A robot's round pedestal, 102 mm in outside radius, has an opening in its side through which a fitter reaches the cables. We need its lid, 1,000 a year. Measured from the column's axis and the opening's middle, the lid's seat is a recess 107 mm wide and 129 mm high, its corners rounded to 10 mm, at 99 mm radius, round an opening 90 mm wide and 88 mm high. Two rubber grommets made for 4 mm pegs sit in the wall 54 mm above and below the middle; their inner faces are 91.8 mm from the axis. The lid should lie flush, carry no load, and come off from outside without loose screws. Expect dry air and some oil on hands.

Flush means that the lid follows the column: its outside has the same 102 mm radius, and it is 3 mm thick to fill the recess. At 106 x 128 mm it leaves a 0.5 mm seam all round, enough for a blade to lift it.

ABS is tough enough for a lid that is pulled off and pushed back, and moulding gives the curve and the pegs in one shot. The two pegs are 4 mm across and parallel to each other, so the mould opens in one direction. Each has a 4.48 mm bead just behind the grommet's inner face, which snaps through the rubber and holds. The bead stands out only 0.24 mm a side, but a solid peg has nowhere to give: drawing 4.48 mm through a 4 mm steel hole squeezes it by 11%, and ABS yields at about 3%, so the bead would be scraped off. Each peg therefore needs a split insert in the mould, whose halves move forward with the ejectors and part by 1.5 mm a side to free the bead, which clears the edges of their half-round grooves only after √(2.24² - 2²) = 1.01 mm. They part along the lid's height, where its inside is straight. A trial must show that the bead comes out whole. A taper below it leads the peg into the grommet.

CAD program (build123d, mm):

```python
"""Hatch. Flush in the column's side. Two beaded pegs snap into rubber grommets, so a blade in the seam lifts it out. It looks along +z from the column's axis, which is y."""

import math
from build123d import *

COLUMN_R = 102
COLUMN_BORE = 93.5
HATCH_W = 106
HATCH_H = 128
HATCH_DEPTH = 3
HATCH_PEG = 54
LEFT = (0, 1, 0)


def pad(w, h, r, plane, length, taper=0):
    """A rounded rectangle drawn out from a plane."""
    with BuildPart() as part:
        with BuildSketch(plane):
            RectangleRounded(w, h, r)
        extrude(amount=length, taper=taper)
    return part.part


def section(profile):
    """The half section of a round piece, from (diameter, z) corners; a third number chamfers that corner."""
    with BuildSketch(Plane.XZ) as sketch:
        Polygon(*[(d / 2, z) for d, z in chamfered(profile)], align=None)
    return sketch.sketch


def chamfered(profile):
    corners = []
    for k, (d, z, *size) in enumerate(profile):
        for other in (profile[k - 1], profile[(k + 1) % len(profile)]) if size else ():
            share = size[0] / math.hypot((other[0] - d) / 2, other[1] - z)
            corners.append((d + (other[0] - d) * share, z + (other[1] - z) * share))
        corners += [] if size else [(d, z)]
    return corners


def turned(profile):
    with BuildPart() as part:
        revolve(section(profile), Axis.Z)
    return part.part


HATCH_PEGS, PEG_D, PEG_BEAD, GROMMET_D, GROMMET_T = [(0, HATCH_PEG), (0, -HATCH_PEG)], 4, 4.48, 13, 1.5
GROMMET_Z = math.sqrt(COLUMN_BORE ** 2 - GROMMET_D ** 2 / 4) - GROMMET_T  # its flange lies against the wall's inside

along = Plane((0, -HATCH_H, 0), z_dir=LEFT)
with BuildPart() as part:
    add(pad(HATCH_W, HATCH_H, 9.5, Plane.XY.offset(70), 40))
    add(Solid.make_cylinder(COLUMN_R, 2 * HATCH_H, along), mode=Mode.INTERSECT)
    add(Solid.make_cylinder(COLUMN_R - HATCH_DEPTH, 2 * HATCH_H, along), mode=Mode.SUBTRACT)
    stem = turned([(0, GROMMET_Z - 4), (PEG_D - 1, GROMMET_Z - 4), (PEG_BEAD, GROMMET_Z - 1), (PEG_BEAD, GROMMET_Z - 0.5), (PEG_D, GROMMET_Z), (PEG_D, COLUMN_R - 2), (0, COLUMN_R - 2)])
    add([stem.moved(Pos(p)) for p in HATCH_PEGS])

result = part.part
```
